This piece guides the water through a pool robot's upright pump. Heights are from the deck on which it stands.

Through the deck rises a motor tower, 51.4 mm across, slimming to 50.5 mm at 35 mm and ending at 43.5 mm. It must stay wetted, as 16 W of heat leaves through it. A propeller 46.4 mm across turns at 3,000 rpm between 81 and 98 mm; its 13 mm hub ends at 99.5 mm. Water comes from all round the tube and leaves upward, 10 m³/h, with a swirl that we want removed. At 153.3 mm the piece carries a foam ring, 68 mm inside and 82 mm outside, which the lid presses down with some 60 N. Fixing points, cored 2.8 mm, lie 45 mm to the left and right of the axis.

With the lid off, no finger of 12 mm may reach the propeller. Chlorinated water. 20,000 a year.

One ABS moulding does the work of tube, inlet grille, vanes and finger guard.

Its wall is 2.2 mm thick. The bore clears the tower by about 0.6 mm and narrows to 48 mm above the propeller, which leaves some 0.9 mm at the tips. Tall windows low down let water reach the tower. Above them, four rows of slots, 6.5 mm high, form the inlet: 16 × 6.5 × 18.5 = 1,920 mm², more than the 1,560 mm² swept by the blades.

Five straight vanes, 47 mm tall, start 4 mm above the propeller's hub and take out the swirl. A ring between them leaves gaps of about 8 mm, which stop a finger.

The top spreads into a flange 82 mm across under the foam. Two ears at the foot take 3.5 mm screws. All windows and slots run straight fore and aft, so the two slides that form the outside also form them.

CAD program (build123d, mm):

```python
"""Pump tube. The deck on which it stands is at z = 112.5; DECK_Z is that deck's underside. Stands over the tower: slots below the propeller, guide vanes above it. A ring between the vanes leaves gaps of 8, which no finger passes when the lid is off."""

from build123d import *

CLEAR = 3.9
CORNER_R = 1.25
WALL = 2.5
NOZZLE_Z = 272
FOAM_T, FOAM_SQUEEZE = 6, 2.3  # the foam ring's free thickness, and how far the lid squeezes it
DECK_Z = 110
EAR_X = 45
TOWER_R = 25.7
TOWER_TOP = 156
MOTOR_TOP = 143
TUBE_R, TUBE_T, TUBE_FLANGE_R, SLOTS_Z, SLOT_H, SLOT_ROWS, VANES, VANE_Z = 24, 2.2, 41, 155.5, 6.5, 4, 5, 216
TUBE_TOP = NOZZLE_Z - WALL - FOAM_T + FOAM_SQUEEZE
WINDOW_Z = (118, 148)
GUARD_R = 16
GUARD_H = 15


def block(x0, x1, y0, y1, z0, z1):
    return Solid.make_box(x1 - x0, y1 - y0, z1 - z0, Plane((x0, y0, z0)))


def turned(points, plane=Plane.XY):
    """A body of revolution about the plane's z, from (radius, height) points."""
    with BuildPart() as body:
        with BuildSketch(Plane.XZ):
            Polygon(*points, align=None)
        revolve(axis=Axis.Z)
    return plane * body.part


def tapered(*levels):
    """A ruled loft through rounded rectangles (z, x0, x1, y0, y1, corner radius); between two square-cornered ones, a wedge with flat sides."""
    if len(levels) == 2 and not any(level[5] for level in levels):
        (z, x0, x1, y0, y1, _), (top, a0, a1, b0, b1, _) = sorted(levels)
        return Solid.make_wedge(x1 - x0, top - z, y1 - y0, a0 - x0, y1 - b1, a1 - x0, y1 - b0, Plane((x0, y1, z), x_dir=(1, 0, 0), z_dir=(0, -1, 0)))
    with BuildPart() as body:
        for z, x0, x1, y0, y1, r in levels:
            with BuildSketch(Plane(((x0 + x1) / 2, (y0 + y1) / 2, z))):
                RectangleRounded(x1 - x0, y1 - y0, r) if r else Rectangle(x1 - x0, y1 - y0)
        loft(ruled=True)
    return body.part


def inside_corners(part, wanted=None, least=50, core=False):
    """The wanted edges at which two faces meet in a hollow, turned by that angle or more; of a core, the ridges that will leave one."""
    met, corners = {}, ShapeList()
    for face in part.faces():
        for edge in filter(wanted, face.edges()):
            normal = face.normal_at(edge @ 0.5)
            other = met.setdefault(edge, normal)
            if normal.get_angle(other) > least and (normal.cross(other).dot(edge % 0.5) < 0) != core:
                corners.append(edge)
    return corners


TUBE_FOOT = DECK_Z + WALL


def tube_bore():
    return [(TOWER_R + 0.65, TUBE_FOOT), (TOWER_R + 0.15, MOTOR_TOP + 8), (TUBE_R + 0.7, TOWER_TOP + 1), (TUBE_R, VANE_Z), (TUBE_R + 0.65, TUBE_TOP)]


def tube_slots():
    """Windows that let the water cool the tower, and the pump's inlet above them."""
    rows = [WINDOW_Z] + [(z, z + SLOT_H) for z in (SLOTS_Z + k * (SLOT_H + 2) for k in range(SLOT_ROWS))]
    return [block(x0, x1, -40, 40, *row) for row in rows for x0, x1 in ((-20, -1.5), (1.5, 20))]


inside, top = tube_bore(), TUBE_TOP - 3
stator = [(0, VANE_Z), (0, VANE_Z + 2), (4.6, VANE_Z + 2), (5.2, top), (TUBE_R + 0.6, top)]  # solid, until the passages are cut
vane = tapered((VANE_Z, 5.5, TUBE_R + 1.2, -1.1, 1.1, 0), (top, 5.5, TUBE_R + 1.2, -0.55, 0.55, 0))
with BuildPart() as passages:
    add(turned([(7.3, VANE_Z), (TUBE_R - 0.25, VANE_Z), (TUBE_R + 0.35, top), (6.7, top)], Plane.XY.rotated((0, 0, 90))))
    add([Rot(0, 0, 90 + 360 * k / VANES) * vane for k in range(VANES)], mode=Mode.SUBTRACT)
    fillet([e for e in passages.edges() if e.bounding_box().size.Z > 1], 1)
with BuildPart() as tube:
    add(turned([*inside[:-1], *stator, inside[-1], (TUBE_FLANGE_R, TUBE_TOP), (TUBE_FLANGE_R, TUBE_TOP - 1.8), (TUBE_R + TUBE_T + 0.5, TUBE_TOP - 2.6), *((r + TUBE_T, z) for r, z in inside[-2::-1])]))
    with BuildSketch(Plane.XY.offset(TUBE_FOOT)):
        SlotCenterToCenter(2 * EAR_X, 12)
        Circle(TOWER_R + 1.5, mode=Mode.SUBTRACT)
        with Locations((-EAR_X, 0), (EAR_X, 0)):
            Circle(CLEAR / 2, mode=Mode.SUBTRACT)
    extrude(amount=WALL)
    fillet(inside_corners(tube.part, lambda e: e.center().Z > VANE_Z + 1 and abs(e.center().Z - top) > 0.01), CORNER_R)
    add(passages.part, mode=Mode.SUBTRACT)
    add(turned([(GUARD_R - 0.8, VANE_Z), (GUARD_R + 0.8, VANE_Z), (GUARD_R + 0.6, VANE_Z + GUARD_H), (GUARD_R - 0.6, VANE_Z + GUARD_H)]))
    add(tube_slots(), mode=Mode.SUBTRACT)

result = tube.part
```
